- Two of these guard the underside of a drone's power module when it comes down on uneven ground.
- Datum: the outer face of the module's floor, on its centreline. The floor is 2 mm aluminium, with 3.4 mm holes 29 mm to each side.
- At one of the two places an eye for the cable hangs down 17.6 mm on the centreline. The guard must meet the ground first.
- Room: no deeper than 25 mm below the floor, or the aircraft loses ground clearance. Up to 10 mm is free above the floor.
- Load: 40 N upward in the middle, a quarter of the aircraft's weight.
- Wet grass, grit and salt; light; 4,000 a year.

A guard that only has to touch the ground first can be a single bent wire. I use 3 mm stainless 304, which needs no coating that stones would chip.

The loop is 58 mm between its legs, to suit the holes, and reaches 21 mm below the floor. Its inner edge is then at 18 mm, just below the eye's 17.6 mm.

With 40 N in the middle, a bar free at both ends would see 40 × 58 / 4 = 580 N mm, or 219 MPa. The bent corners and clamped legs cut that to roughly 125 MPa, below the 205 MPa yield of soft 304.

Both corners are bent to a 7 mm radius, easy for this wire. The legs pass 7 mm above the floor's outer face and carry an M3 thread over their last 11 mm. A nut on each side of the sheet clamps each leg, so a bent loop can be replaced once that end of the module is open.

CAD program (CadQuery, mm):

```python
"""Guard loop."""

import cadquery as cq

LOOP_HALF = 29
LOOP_DROP = 21
LOOP_R = 7
LOOP_D = 3
LOOP_STUB = 7


def make_guard_loop():
    drop = LOOP_D / 2 - LOOP_DROP
    path = (
        cq.Workplane("YZ")
        .moveTo(-LOOP_HALF, LOOP_STUB)
        .lineTo(-LOOP_HALF, drop + LOOP_R)
        .radiusArc((-LOOP_HALF + LOOP_R, drop), -LOOP_R)
        .lineTo(LOOP_HALF - LOOP_R, drop)
        .radiusArc((LOOP_HALF, drop + LOOP_R), -LOOP_R)
        .lineTo(LOOP_HALF, LOOP_STUB)
    )
    return (
        cq.Workplane("XY", origin=(0, -LOOP_HALF, LOOP_STUB))
        .circle(LOOP_D / 2)
        .sweep(path)
    )


result = make_guard_loop()
```
